- Covers the belt drive on the right of an exercise bike, next to the rider's leg.
- Datum: the crank axle, on the face where this part meets the back cover. x is forwards, y up, z outwards.
- The back cover has a 155 mm radius round the crank and narrows towards a fork leg about 510 mm ahead. A 10 mm high lip stands 4 mm inside its edge. Four 4.2 mm tapping screws come through towers that end at z = 22, at (-132, 0), (34, -128), (215, 110) and (215, -92).
- Inside: a 200 mm pulley whose bolts reach z = 29, and a 45 mm hub at (459, 11).
- The flywheel's axle plate, 64 mm high, enters at the front. Its outer face is at z = 38.1, with M4 threads at (486, 32) and (486, -10). The axle nuts must stay reachable, and the axle can shift 9 mm backwards, and forwards to tension the belt.
- The crank arm turns 56 mm out at the axle, and further out beyond it. Its boss, 40 mm across, reaches in to z = 37.
- A small flat cover closes the front notch with two screws, 84 mm apart.
- Indoors, sweat; 20,000 a year.

A deep shell with this many fixings suits injection moulding in ABS, with a 3 mm wall. The sides lean in by about 2° for release, and the edge towards the rider's leg is bevelled.

The face lies at z = 48, with a raised disc to 52.5 round the crank. Inside 68 mm radius the disc dishes inwards to a 113 mm opening, because the arm runs closest near the axle. The arm clears the disc's inner edge by about 8 mm. A walled window between the belt's two runs breaks up the large flat face.

Four bosses come down to z = 22 and meet the back cover's towers, so the screws stay hidden from the rider's side.

At the flywheel's axle a recess drops to the plate. Its 28 mm slot leaves the nuts reachable and lets the axle shift. The two M4 screws pass through 11 x 4.6 mm slots, so the long cover can grow with heat. The front wall is thickened to 4.3 mm for the small cover's screws, whose pilot holes are drilled after moulding.

The model, in FreeCAD:

```python
"""Outer cover."""

import FreeCAD as App
import Part
from FreeCAD import Vector
from math import cos, radians, sin, tan

WALL = 2
WIDE_TUBE = (82.55, 41.275, WALL, 41.275 / 2)
SLIM_TUBE = (60.325, 28.575, WALL, 28.575 / 2)
SIDE_Y = WIDE_TUBE[1] / 2
CRANK_Z, WHEEL_X, WHEEL_Z = 302, 459, 313
LEAN = 18
LEG_BACK = 51
PLATE_T = 4.76
PLATE_Z = 56.5
PLATE_HIGH = 64
PLATE_SCREWS = [(27, 21), (27, -21)]
HEAD_X, HEAD_Z = 401, 917
LEG_REAR = (
    (HEAD_Z - WHEEL_Z) * sin(radians(LEAN)) - (WHEEL_X - HEAD_X) * cos(radians(LEAN)) - LEG_BACK - SLIM_TUBE[0] / 2
)  # from the wheel's axis to the legs
NOSE_X = LEG_REAR / cos(radians(LEAN))
SKIN = 2.5
GUARD_WALL, GUARD_R, GUARD_SIDE, GUARD_FACE, GUARD_BEVEL = 3, 155, 35, 48, 15
GUARD_TOP, GUARD_LOW, GUARD_NOSE = [(275, 121), (560, 61)], (560, -30), 2
DISC, DISC_HIGH, DISH, DISH_Z = (116.5, 107.5), 4.5, (68, 56), 39
GUARD_WINDOW, RECESS_X, RECESS_R, RECESS_SLOT = [(141, 70), (372, 44), (372, -14), (141, -76)], 440, 48, 28
GUARD_SCREWS = [(-132, 0), (34, -128), (215, 110), (215, -92)]
TOWER = 22
RECESS_Z, HUB_Y = PLATE_Z + PLATE_T - SIDE_Y - SKIN, WHEEL_Z - CRANK_Z


def turned(*profile):
    """A round body from (r, z) corners."""
    wire = Part.makePolygon([Vector(r, 0, z) for r, z in profile + profile[:1]])
    return Part.Face(wire).revolve(Vector(0, 0, 0), Vector(0, 0, 1), 360)


def lofted(*wires):
    """A ruled body through wires."""
    return Part.makeLoft(list(wires), True, True)


def cone(d, root, tip, draft=1):
    """A boss or core pin, d across at its tip."""
    return turned((0, root), (d / 2 + abs(tip - root) * tan(radians(draft)), root), (d / 2, tip), (0, tip))


def rounded(points, z, radius, grow):
    """A counterclockwise polygon with round corners, then grown all round."""
    corners = [Vector(x, y, z) for x, y in points]
    up = Vector(0, 0, 1)
    r = radius + grow
    arcs = []
    for i, corner in enumerate(corners):
        before = (corner - corners[i - 1]).normalize().cross(up)
        after = (corners[(i + 1) % len(corners)] - corner).normalize().cross(up)
        middle = (before + after).normalize()
        centre = corner - middle * (radius / middle.dot(before))
        arcs.append((centre + before * r, centre + middle * r, centre + after * r))
    edges = []
    for i, arc in enumerate(arcs):
        edges.append(Part.Arc(*arc).toShape())
        edges.append(Part.LineSegment(arc[2], arcs[(i + 1) % len(arcs)][0]).toShape())
    return Part.Wire(edges)


def slot_outline(centre, length, width):
    """A slot along x, length over its round ends."""
    a, e, r = Vector((length - width) / 2, 0, 0), Vector(length / 2, 0, 0), Vector(0, width / 2, 0)
    return Part.Wire(
        [
            Part.LineSegment(centre - a - r, centre + a - r).toShape(),
            Part.Arc(centre + a - r, centre + e, centre + a + r).toShape(),
            Part.LineSegment(centre + a + r, centre - a + r).toShape(),
            Part.Arc(centre - a + r, centre - e, centre - a - r).toShape(),
        ]
    )


def slot(centre, length, width, high):
    return Part.Face(slot_outline(centre, length, width)).extrude(Vector(0, 0, high))


def guard_outline(z, inset):
    r = GUARD_R - inset
    top = [Vector(x, y - inset, z) for x, y in GUARD_TOP]
    low = Vector(GUARD_LOW[0], GUARD_LOW[1] + inset, z)
    start, middle, end = [Vector(r * cos(radians(a)), r * sin(radians(a)), z) for a in (87, 185, 283)]
    return Part.Wire(
        [
            Part.Arc(start, middle, end).toShape(),
            Part.LineSegment(end, low).toShape(),
            Part.LineSegment(low, top[1]).toShape(),
            Part.Arc(top[1], top[0], start).toShape(),
        ]
    )


def window_outline(z, grow):
    return rounded(GUARD_WINDOW[::-1], z, 30, grow)


def recess_outline(z, r):
    return slot_outline(Vector(RECESS_X + 100, HUB_Y, z), 200 + 2 * r, 2 * r)


def guard_nose(t):
    """The plane of the cover's nose: x runs along the nose, y up."""
    a = radians(LEAN)
    turn = App.Rotation(Vector(-sin(a), cos(a), 0), Vector(0, 0, 1), Vector(cos(a), sin(a), 0.03), "ZXY")
    return App.Placement(Vector(WHEEL_X + NOSE_X - GUARD_NOSE - t, HUB_Y, 0), turn)


NOSE_SCREWS = [(-42, 9), (42, 9)]


def guard_body(t):
    """The outer belt cover as a solid, t under its skin."""
    face, top, low = GUARD_FACE - t, GUARD_FACE + DISC_HIGH - t, -1 if t else 0
    body = lofted(
        guard_outline(low, t),
        guard_outline(GUARD_SIDE - t / 2, t + 1.2),
        guard_outline(face - 4, t * 0.7 + 6),
        guard_outline(face, t / 3 + GUARD_BEVEL),
    )
    disc = turned((0, face - 1), (DISC[0] + 2 - t / 4, face - 1), (DISC[1] - t / 4, top), (0, top))
    dish = turned(
        (0, top + 1), (DISH[0] + 1 + t / 2, top + 1), (DISH[1] - 9 + t / 2, DISH_Z - 10 - t), (0, DISH_Z - 10 - t)
    )
    window = lofted(window_outline(-2, t - 19), window_outline(face + 1, t * 0.9))
    recess = lofted(
        recess_outline(RECESS_Z + GUARD_WALL - t, RECESS_R - 8 + t / 2),
        recess_outline(face + 1, RECESS_R + 1 + t / 2),
    )
    # the nose is thicker, for its cover's screws
    beyond_nose = Part.makeBox(800, 800, 200, Vector(-400, -400, 0))
    beyond_nose.Placement = guard_nose(1.5 * t)
    return body.fuse(disc).cut(dish).cut(window).cut(recess).cut(beyond_nose)


def guard_notch():
    """Lets the axle plate through the cover's nose."""
    x, y, high = 50 / 2, (PLATE_HIGH + 5) / 2, RECESS_Z + 1
    corners = [(-x, -y), (x, -y), (x, y), (-x, y)]
    notch = lofted(rounded(corners, 0, 2, 0), rounded(corners, high, 2, -high * tan(radians(2))))
    return notch.translated(Vector(WHEEL_X + NOSE_X, HUB_Y, -1))


part = guard_body(0).cut(guard_body(GUARD_WALL)).cut(guard_notch()).cut(cone(2 * DISH[1], GUARD_FACE, 0))

tower = cone(8.5, GUARD_FACE - 1.5, TOWER, 0.6)
pin = cone(3.1, TOWER, GUARD_FACE - GUARD_WALL, 0.6)
for x, y in GUARD_SCREWS:
    part = part.fuse(tower.translated(Vector(x, y, 0))).cut(pin.translated(Vector(x, y, 0)))

recess_floor = Vector(WHEEL_X, HUB_Y, RECESS_Z - 1)
part = part.cut(slot(recess_floor + Vector(32, 0, 0), 120, RECESS_SLOT, 10))
for x, y in PLATE_SCREWS:
    part = part.cut(slot(recess_floor + Vector(x - 2, y, 0), 11, 4.6, 10))

for x, y in NOSE_SCREWS:
    hole = Part.makeCylinder(2.3 / 2, 7, Vector(x, y, 0), Vector(0, 0, -1))
    hole.Placement = guard_nose(0)
    part = part.cut(hole)

result = part.removeSplitter()
Part.show(result)
```
